- Closes the lower end of a spring chamber in a lock body, for good.
- Datum: the lowest line of the body's web, whose underside is rounded to 5 mm radius.
- Chamber: reamed 3 mm, upright, opening at the middle of that round.
- Spring: 2.7 mm outside diameter, seated 2.75 mm above the datum, pushing with up to 2.3 N.
- The web slides into a lock case, so nothing may stand proud of it.
- Seven in each lock: 700,000 a year.

At 700,000 a year and 2.3 N of load, a thread would be wasted. A plain plug pressed into the hole is enough. It is cropped from C260 brass wire, sized in one blow and knurled.

Over the knurl it measures 3.09 mm, which gives 0.09 mm of interference in the 3 mm chamber. The leading 0.4 mm tapers at 15° to 2.88 mm, so it finds the hole by itself.

It is 2.5 mm long. With its spring seat at 2.75 mm, the outer face lies 0.25 mm above the web's lowest line. The web's round rises 0.23 mm at the chamber's edge, so the cap is just below the surface there, and anything that tolerances leave proud is dressed off.

The model, in OpenSCAD:

```openscad
// Cap. Its outer face is at z = 0, 0.25 mm above the web's lowest line; +z points up into the chamber.

$fn = 96;

CAP_D = 3.09;
CAP_L = 2.5;
CAP_LEAD = 0.4;
CAP_TAPER = 15;

rotate_extrude()
    polygon([
        [0, 0],
        [CAP_D / 2, 0],
        [CAP_D / 2, CAP_L - CAP_LEAD],
        [CAP_D / 2 - CAP_LEAD * tan(CAP_TAPER), CAP_L],
        [0, CAP_L]
    ]);
```
